A tall video aerial stands on a tube behind the robot's camera mast. The tube's foot is held lower down, and it needs a second hold a little under halfway up, taken from the mast near the mast's top.

Take the mast's centre as datum, x to the right and y forward. The mast is an upright aluminium tube, 50.8 wide in x and 76.2 in y. A guide of 56.8 x 82.2 is screwed into its top, under the camera head. The aerial tube is 22.2 mm in diameter, upright, centred at x = -32, y = -162. It has to slide out upward. The crew must be able to free the brace from the mast by hand. When the aerial catches on something, expect 400 N sideways at the aerial tube. The robot works outdoors in all weather; we make 100 a year.

Both tubes are upright, so one flat plate can hold them. I laser cut it from 12.7 mm 6061. That thickness leaves room for a screw in the edge, and a folded sheet bracket wouldn't.

The plate reaches round the mast's left, front and rear, and a separate bar, cut from the same 12.7 mm plate, closes the right. The bar is a piece of its own, 112.2 x 18 mm, with two 6.6 mm holes drilled through its width, 94.2 mm apart; the program below builds the plate. The frame has to open: the guide is 6 mm larger than the mast each way, so a closed one would come off only after the guide and camera head. Two hand knobs with M6 x 30 studs pass through the bar and screw into the ends of the front and rear sides. Those ends stop 1 mm short of the mast's right face, so that the bar clamps the mast. With the aerial tube drawn out and the bar off, the plate comes away to the left.

The window is 77.4 mm from front to rear. Extruded tube this wide may come 0.6 mm over, and paint adds about 0.2 mm, so a window only 0.4 mm over the nominal 76.2 mm may not go on. This one leaves 0.4 mm on the largest painted mast, and the clamp holds the plate still in whatever play is left. From side to side, the bar follows the mast's own width. Because the window is rectangular, it can't turn under a side load.

The frame is 18 mm wide. As it is open on the right, its left side alone ties the front to the arm: 400 N on a lever of 124 mm from the mast's rear face gives 50 N·m, or about 75 MPa. Sides of 12 mm would see over 160 MPa in a sharp corner, too near the 240 MPa at which 6061-T6 yields.

A 36 mm wide arm runs to the 22.5 mm eye, which leaves the aerial tube free to slide and 6.75 mm of metal round it. At the edge of the frame, 400 N on a lever of about 106 mm gives 42 N·m, or 15 MPa in the arm. Corners are rounded to 4 mm.

The part in FreeCAD (millimetres):

```python
"""Aerial brace: the plate. The bar that clamps it to the mast is a separate piece."""

import FreeCAD as App
import Part
from FreeCAD import Vector

HALF = 12.7
MAST_X = -44
MAST_Y = -230
MAST = (50.8, 76.2)
MAST_PLAY = 1.2  # front to rear: 0.6 for the extrusion, 0.2 for paint, 0.4 to slip on
FRAME = 18  # width of the frame's sides and of the bar
BAR_GAP = 1  # the sides stop short of the mast's right face, so that the bar clamps
AERIAL_AT = (-76, -392)


def bar_between(a, b, width):
    along = (b - a).normalize() * (width / 2)
    side = Vector(-along.y, along.x, 0)
    outline = [
        Part.LineSegment(a - side, b - side),
        Part.Arc(b - side, b + along, b + side),
        Part.LineSegment(b + side, a + side),
        Part.Arc(a + side, a - along, a - side),
    ]
    return Part.Face(Part.Wire([c.toShape() for c in outline]))


def mast_window(depth):
    """The bar presses the tube against its left edge; the play lies at front and rear."""
    length = MAST[1] + MAST_PLAY
    return Part.makeBox(MAST[0], length, depth, Vector(-MAST[0] / 2, -length / 2, 0))


eye = Vector(AERIAL_AT[0] - MAST_X, AERIAL_AT[1] - MAST_Y, 0)
right = MAST[0] / 2  # the mast's right face
knobs = [(s * (MAST[1] + FRAME) / 2, HALF / 2) for s in (-1, 1)]

# open on the right, where the bar goes
front = -MAST[1] / 2 - FRAME
frame = Part.makeBox(MAST[0] + FRAME - BAR_GAP, MAST[1] + 2 * FRAME, HALF, Vector(-right - FRAME, front, 0))
bar = bar_between(Vector(0, 0, 0), eye, 36).extrude(Vector(0, 0, HALF))
brace = frame.fuse(bar).removeSplitter()

# upright edges of the frame, including those where the bar meets it
sharp = [
    e for e in brace.Edges
    if abs(e.CenterOfMass.z - HALF / 2) < 0.01 and e.CenterOfMass.y > front - 0.01
]
brace = brace.makeFillet(4, sharp)

brace = brace.cut(mast_window(HALF))
brace = brace.cut(Part.makeCylinder(22.5 / 2, HALF, eye))
for y, z in knobs:  # M6 threads for the knobs
    brace = brace.cut(Part.makeCylinder(6 / 2, 15, Vector(right - BAR_GAP, y, z), Vector(-1, 0, 0)))

result = brace
Part.show(result)
```
